This part carries the heat of a power module into a greased heat sink. Datum: centre of the sink face, y lengthwise, z up.

- A circuit on a 16 × 62 mm ceramic is soldered centrally on top and sheds 300 W.
- As that solder cools it pulls the part hollow toward the sink by 0.23 to 0.33 mm over 80 mm. The finished base must not be hollow.
- The case surrounds it with a recess of 18.2 × 91.2 mm, corner radius 1.5 mm.
- Two steel bushes stand on it at y = ±40 mm: 10.5 mm shoulder, 7.3 mm spigot reaching 2.8 mm down. The spigot's end is flared to 9.2 mm to hold the case, and must not touch the sink.
- Each bush presses with 5,000 N.
- Base temperature 85 °C; mass 50 g at most.
- 200,000 a year.

Heat and solder point to copper, and the bush load to a hard temper. Each shoulder bears on 41 mm² round its seat: 5,000 / 41 = 121 MPa, against a yield of 250 MPa.

The plate is 17.8 × 90.8 mm, which leaves 0.2 mm a side in the recess. At 3 mm thick it keeps the flared spigots 0.2 mm off the sink and weighs about 41 g.

It is blanked, then coined 0.35 mm convex. The solder takes most of that back and leaves 0.02 to 0.12 mm convex.

The 7.6 mm seats clear the spigots by 0.15 mm a side. A 90° countersink, 9.6 mm at the sink face, takes the flare. Only 1.6 mm of copper remains beyond each seat, and 0.6 mm at the countersink's mouth. Piercing at full size would bulge that edge, so the seats are drilled. Nickel plating takes the solder.

The part in CadQuery (millimetres):

```python
"""Baseplate. Hard-rolled copper, coined 0.35 mm convex; drawn as the solder has pulled it flat"""

import cadquery as cq

MOUNT_YS = (-40, 40)
BASE_W = 17.8
BASE_L = 90.8
BASE_T = 3
BASE_R = 1.5
SEAT_D = 7.6
SINK_DEPTH = 1

plate = (
    cq.Workplane("XY")
    .box(BASE_W, BASE_L, BASE_T, centered=(True, True, False))
    .edges("|Z")
    .fillet(BASE_R)
    .faces("<Z")
    .workplane(origin=(0, 0, 0))
    .pushPoints([(0, y) for y in MOUNT_YS])
    .cskHole(SEAT_D, SEAT_D + 2 * SINK_DEPTH, 90)
)

result = plate
```
